A powered walking aid pushes on the front of the thigh through a hard curved shell. The wearer needs a cushion between the two.

- Shell: inner radius 83 mm, about 124 wide and 78 high, with a pivot's opening, 30 wide and 69 high, in the middle of its inside. The pivot's steel pin, 4 mm thick, stands 0.7 mm out of it toward the thigh.
- Push: 41 N in every stride, 61 N at peak.
- Two upright strips of hook-and-loop tape, 40 x 20 and 3 mm thick when closed, sit 22 degrees to each side of the middle.
- Metal strap bridges stand 5 mm inward from the shell, 41 degrees to each side, and must stay free.
- It meets sweat and clothing, and comes off for washing.
- 1,200 a year.

Comfort here is pressure. A pad 92 mm round the thigh and 80 mm high, with 22 mm corners, has about 6,900 mm², over which the peak push of 61 N would be 9 kPa. But only the two tapes back it: elsewhere there are 3 mm of air behind the foam, or the pivot's opening. Until the foam sags on to the shell, the tapes' 1,600 mm² take it all: 26 kPa in every stride and 38 kPa at peak. So the foam must be a firm closed-cell grade that gives no more than a quarter of its thickness at 40 kPa; through a soft one the tapes would be felt as two ridges. 5 mm of firm foam is enough, and more would soften the push.

The width comes from the strap bridges. The pad ends about 34 degrees from the middle and leaves them and their straps clear. It covers the pivot's opening and both tapes. The pivot's pin ends 2.3 mm behind the foam, which by itself would sag on to it under the push and be rubbed as the pivot swings. So a third strip of loop tape, 40 x 20 and 1.5 mm thick, is stuck upright on the pad's back over the pin, to take that wear. It has no hook tape facing it: it hangs 0.8 mm clear of the pin until the foam sags.

In height it starts 36 mm above the pivot and ends 44 below, so it overhangs the shell's lower edge by 5 mm and keeps that edge off the thigh. A flat blank is enough: foam this thin follows the shell's curve when it is pressed on to the tapes. It is die-cut from sheet and needs no mould.

The model, in CadQuery:

```python
"""Thigh pad, curved as it is worn; its blank is flat. The origin is level with the pivot, in the middle of the foam's thickness.
y runs toward the thigh and z down it, so "top" in the code is the pad's lower edge."""

import math
import cadquery as cq

SHELL_R = 85
SHELL_WALL = 1.8
TAPE_T = 1.5

THIGH_PAD_T = 5
THIGH_PAD_IN = SHELL_WALL + 2 * TAPE_T + THIGH_PAD_T / 2
WEAR_TAPE = (40, 20)  # loop tape stuck on the foam's back, over the pivot's pin: height and width. The two tapes that hold the pad aren't drawn

# the blank: 2 x half long with round corners
half, low, high, r = 46, -36, 44, 22

# each way from the middle: a short flat, a bend, then flat to the end
flat, bend_r, bend = 0.01, SHELL_R - THIGH_PAD_IN, math.radians(31)
bend_end = flat + bend_r * bend

# a round corner, between the long edge and the slightly slanted end
slant = math.atan2(r + 1, 1)
leg = r * math.tan(slant / 2)
corner_start = half - 1 - leg
corner_end = half - 1 + leg * math.cos(slant)


def along(s, inward=0):
    """The place on the formed pad at s: x and y, a distance inward of its middle."""
    way, s = math.copysign(1, s), abs(s)
    if s <= flat:
        return way * s, inward
    a = min((s - flat) / bend_r, bend)
    left = max(s - bend_end, 0)
    x = flat + (bend_r - inward) * math.sin(a) + left * math.cos(a)
    y = bend_r - (bend_r - inward) * math.cos(a) + left * math.sin(a)
    return way * x, y


def top(s):
    s = abs(s)
    if s <= corner_start:
        return high
    if s <= corner_end:
        return high - r + math.sqrt(r * r - (s - corner_start) ** 2)
    return high - r - 1 + (r + 1) * (half - s)


def bottom(s):
    return low + high - top(s)


def wall_of(near, far):
    """The formed wall, uncut in height and a little too long, between two distances inward of its middle."""
    end, mid = half + 1, (flat + bend_end) / 2
    return (
        cq.Workplane("XY", origin=(0, 0, -200))
        .moveTo(*along(-end, near))
        .lineTo(*along(-bend_end, near))
        .threePointArc(along(-mid, near), along(-flat, near))
        .lineTo(*along(flat, near))
        .threePointArc(along(mid, near), along(bend_end, near))
        .lineTo(*along(end, near))
        .lineTo(*along(end, far))
        .lineTo(*along(bend_end, far))
        .threePointArc(along(mid, far), along(flat, far))
        .lineTo(*along(-flat, far))
        .threePointArc(along(-mid, far), along(-bend_end, far))
        .lineTo(*along(-end, far))
        .close()
        .extrude(400)
    )


def point(s, edge, inward):
    return cq.Vector(*along(s, inward), edge(s))


# the blank's outline, bent with the foam and square to it all round
rails = [(bottom, -THIGH_PAD_T), (top, -THIGH_PAD_T), (top, THIGH_PAD_T), (bottom, THIGH_PAD_T)]
faces = [
    cq.Face.makeFromWires(cq.Wire.makePolygon([point(s, *rail) for rail in rails], close=True))
    for s in (-half, half)
]
marks = [flat, corner_start, bend_end, corner_end, half]
marks = [-s for s in reversed(marks)] + marks
for a, b in zip(marks, marks[1:]):
    stations = [a + (b - a) * (1 - math.cos(math.radians(22.5 * k))) / 2 for k in range(9)]
    run = [0.0]
    for u, v in zip(stations, stations[1:]):
        run.append(run[-1] + math.hypot(v - u, top(v) - top(u), bottom(v) - bottom(u)))
    curves = [cq.Edge.makeSpline([point(s, *rail) for s in stations], parameters=run) for rail in rails]
    faces += [cq.Face.makeRuledSurface(u, v) for u, v in zip(curves, curves[1:] + curves[:1])]
outline = cq.Solid.makeSolid(cq.Shell.makeShell(faces)).fix()

pad = wall_of(-THIGH_PAD_T / 2, THIGH_PAD_T / 2).intersect(cq.Workplane(obj=outline))

tall, wide = WEAR_TAPE  # it stands out of the foam by its thickness; the rest of this block only joins the two
tape = wall_of(-THIGH_PAD_T / 2 - TAPE_T, 0).intersect(cq.Workplane("XY").box(wide, 2 * THIGH_PAD_T, tall))

result = pad.union(tape)
```
